- Gives a 25 kg walking robot its grip on hard indoor floors, and softens each step.
- Datum: the foot's flat underside, at the point below the ankle. The floor must lie 10 mm under it.
- The underside is a metal plate from 35 mm behind the datum to 120 ahead, with a plastic shoe round it from 45 behind to 135 ahead, 76 wide. The plate is 60 wide at most; between it and the shoe's wall the foot is open below.
- The shoe's wall is cut away from 22 mm ahead of the datum back round the heel, up to 9 mm high, and at the toe from 122 mm ahead, 3.5 mm high, 42 wide at the bottom and 32 at the top. The sole must close both gaps.
- Four screw heads, 5.5 across and 2.4 high, stand out of the underside: 19 mm either side of the middle at 88 ahead, and 11 mm either side at 29.5 behind. They must stay within reach of a screwdriver.
- Load: 490 N on one foot in a landing, sometimes on toe or heel alone; twisting and sliding.
- The same piece fits left and right. 6,000 a year.

Grip, cushioning and wear call for natural rubber, pressed to shape in a shut mould. The outline is symmetrical, so one mould serves both feet.

The sole is 182 long and about 80 wide, a little more than the shoe, so that rubber meets an obstacle first. Its sides lean in by 1.5 mm toward the floor, which helps it out of the mould. The bottom rises at toe and heel, so the foot rolls on and off the floor and doesn't catch an edge.

Eight grooves, 4 wide at the root and up to 3 deep, run across the tread and give edges against sliding forward. A 2 mm arch crosses the sole just ahead of the ankle.

Rubber 3 mm thick climbs into the shoe's gaps at heel and toe and closes them. That lifts the seam away from the floor, where scuffing would peel it. The rest is bonded flat to the plate, except for the margin that overhangs it, about 10 mm at the sides and heel and 16 at the toe, which stays free. Four 6.8 mm holes go right through, so the shoe's screws can be undone with the sole in place.

The part in CadQuery (millimetres):

```python
"""Sole. The origin is the ankle, 45 mm above the datum; x points to the left, y to the rear, z up."""

import math
import cadquery as cq

DRAFT = 2
SLOPE = math.tan(math.radians(DRAFT))

SOLE_Z, SHOE_Z = -55, -45
# place along y, from and to in x, height, fullness
SHOE = [(-135, -33, 33, 15, 3), (-95, -38, 38, 24, 3), (-58, -37, 37, 39, 3), (-20, -34, 34, 38, 3.6), (10, -32, 32, 37, 3.4), (45, -31, 31, 36, 3.2)]
SOLE = [(31, 46, 24), (40.5, -88, 90), (33.5, -136, 28), (-33.5, -136, 28), (-40.5, -88, 90), (-31, 46, 24)]
SOLE_ARCH = [(-30, SOLE_Z - 1), (-21, SOLE_Z + 2), (-10, SOLE_Z + 2), (-4.5, SOLE_Z - 1)]
TOE, HEEL = 24, 22
SHOE_SCREWS = [(-19, -88), (19, -88), (-11, 29.5), (11, 29.5)]


def section(s, u0, u1, high, power, base, slope):
    """Half an outline at s along the shoe: u0 to u1 wide at the parting, high tall. power: 2 an ellipse, 6 nearly square."""
    middle, half = (u0 + u1) / 2, (u1 - u0) / 2
    lean = min(slope * high, 0.6 * half)
    turns = [k * math.pi / 400 for k in range(401)]
    rise = [math.sin(a) ** (2 / power) if 0 < k < 400 else 0 for k, a in enumerate(turns)]
    fine = [(middle + (half - lean * r) * math.copysign(abs(math.cos(a)) ** (2 / power), math.cos(a)), base + (high - base) * r) for a, r in zip(turns, rise)]
    run = [0]
    for a, b in zip(fine, fine[1:]):
        run.append(run[-1] + math.dist(a, b))
    flat = [fine[0]]
    for k in range(1, 14):
        d = run[-1] * k / 14
        i = sum(r <= d for r in run) - 1
        f = (d - run[i]) / (run[i + 1] - run[i])
        flat.append([a + (b - a) * f for a, b in zip(fine[i], fine[i + 1])])
    flat.append(fine[-1])
    points = [cq.Vector(u, s, SHOE_Z + v) for u, v in flat]
    ways = [cq.Vector(-lean, 0, way * high).normalized() * (run[-1] / 14) for way in (1, -1)]
    curve = cq.Edge.makeSpline(points, tangents=ways, parameters=list(range(15)), scale=False)
    return cq.Wire.assembleEdges([curve, cq.Edge.makeLine(points[-1], points[0])])


def rounded(row, depth):
    """Rows that close an end over depth with a dome."""
    s, u0, u1, high, power = row
    middle, out = (u0 + u1) / 2, []
    for f in (0.06, 0.2, 0.3, 0.4, 0.5, 0.6, 0.7, 0.8, 0.87, 0.93, 0.97, 0.99, 1):
        out.append((s + depth * (1 - math.sqrt(1 - f * f)), middle + (u0 - middle) * f, middle + (u1 - middle) * f, high * f, power))
    return out


def even(rows):
    """Rows at even steps, on curves that pass through the given ones and never overshoot them."""
    steps = [math.hypot(b[0] - a[0], max(abs(v - u) for u, v in zip(a[1:4], b[1:4]))) for a, b in zip(rows, rows[1:])]
    rates = [[(v - u) / h for u, v in zip(a, b)] for a, b, h in zip(rows, rows[1:], steps)]
    slopes = [rates[0], *([2 * p * q / (p + q) if p * q > 0 else 0 for p, q in zip(a, b)] for a, b in zip(rates, rates[1:])), rates[-1]]
    out, count = [], min(max(round(sum(steps) / 11), 12), 30)
    for i in (0, 0.4, *range(1, count - 1), count - 1.4, count - 1):
        s, k = i * sum(steps) / (count - 1), 0
        while k < len(steps) - 1 and s > steps[k]:
            s, k = s - steps[k], k + 1
        t, h = s / steps[k], steps[k]
        out.append([(1 + 2 * t) * (1 - t) ** 2 * a + t * (1 - t) ** 2 * h * p + t * t * (3 - 2 * t) * b + t * t * (t - 1) * h * q
                    for a, b, p, q in zip(rows[k], rows[k + 1], slopes[k], slopes[k + 1])])
    return out


def shoe_skin(t):
    """The upper half of the shoe's smooth body, t inside its skin."""
    rows = SHOE
    near = lambda k: (rows[max(k - 1, 0)], rows[min(k + 1, len(rows) - 1)])
    steep = lambda k, i: math.hypot(1, (near(k)[1][i] - near(k)[0][i]) / (near(k)[1][0] - near(k)[0][0]))
    rows = [(r[0], r[1] + t * steep(k, 1), r[2] - t * steep(k, 2), r[3] - t * steep(k, 3), r[4]) for k, r in enumerate(rows)]
    for way, depth in ((1, TOE), (-1, HEEL)):
        tip, *rest = rows[::way]
        tip = (tip[0] + way * t, *tip[1:])
        rows = (rounded(tip, way * (depth - t)) + rest)[::way]
    rows = even(rows)
    wires = [section(*r, -0.6 - 0.1 * t, SLOPE * min(max(steep(k, 1), steep(k, 2)), 4)) for k, r in enumerate(rows)]
    return cq.Workplane(obj=cq.Solid.makeLoft(wires))


def outline(corners, z, inset=0.0):
    """A closed wire at z through corners (x, y, radius), clockwise from above, moved inward by inset."""
    down = cq.Vector(0, 0, -1)
    points = [(cq.Vector(x, y, z), r) for x, y, r in corners]
    arcs = []
    for (before, _), (here, r), (after, _) in zip(points[-1:] + points[:-1], points, points[1:] + points[:1]):
        n0 = down.cross((here - before).normalized())
        n1 = down.cross((after - here).normalized())
        centre = here + (n0 + n1) * (r / (1 + n0.dot(n1)))
        arcs.append([centre - n * (r - inset) for n in (n0, (n0 + n1).normalized(), n1)])
    edges = []
    for arc, following in zip(arcs, arcs[1:] + arcs[:1]):
        edges += [cq.Edge.makeThreePointArc(*arc), cq.Edge.makeLine(arc[2], following[0])]
    return cq.Wire.assembleEdges(edges)


def prism(corners, top, bottom, slope):
    """An outline lowered from top to bottom. It narrows by slope."""
    wires = [outline(corners, top), outline(corners, bottom, slope * (top - bottom))]
    return cq.Workplane(obj=cq.Solid.makeLoft(wires, True))


def across(points):
    """A profile in y and z, extruded over the whole width."""
    return cq.Workplane("YZ", origin=(-50, 0, 0)).polyline(points).close().extrude(100)


# Where the sole rises round the heel
heel_counter = across([(-22, SHOE_Z - 0.1), (-6, SHOE_Z + 9), (60, SHOE_Z + 7), (60, SHOE_Z - 0.1)])

# Where the sole rises at the toe
toe_cap = (
    cq.Workplane("XZ", origin=(0, -122, 0))
    .polyline([(21, SHOE_Z - 0.1), (16, SHOE_Z + 3.5), (-16, SHOE_Z + 3.5), (-21, SHOE_Z - 0.1)])
    .close()
    .extrude(18)
)

part = prism(SOLE, SHOE_Z, SOLE_Z, 0.15).faces("<Z").edges().fillet(2.5)

# The underside lifts at the toe and at the heel
part = part.cut(across([(-102, SOLE_Z - 2), (-162, SOLE_Z + 10), (-162, SOLE_Z - 2)]))
part = part.cut(across([(22, SOLE_Z - 3), (62, SOLE_Z + 9), (62, SOLE_Z - 3)]))

outside, inside = shoe_skin(0), shoe_skin(3)
for rise in (heel_counter, toe_cap):
    part = part.union(outside.intersect(rise).cut(inside, clean=False), clean=False)

part = part.cut(across(SOLE_ARCH).edges("|X and >Z").fillet(6), clean=False)

# tread
for y in (-104, -72, -58, -44, -30, -16, -2, 12):
    groove = [(-24, y - 2, 1.5), (-24, y + 2, 1.5), (24, y + 2, 1.5), (24, y - 2, 1.5)]
    part = part.cut(prism(groove, SOLE_Z + 3, SOLE_Z - 1, -0.2), clean=False)

for x, y in SHOE_SCREWS:
    screw = cq.Solid.makeCone(3.4, 3.4 + SLOPE * 12, 12, cq.Vector(x, y, SHOE_Z + 0.01), cq.Vector(0, 0, -1))
    part = part.cut(cq.Workplane(obj=screw), clean=False)

result = part
```
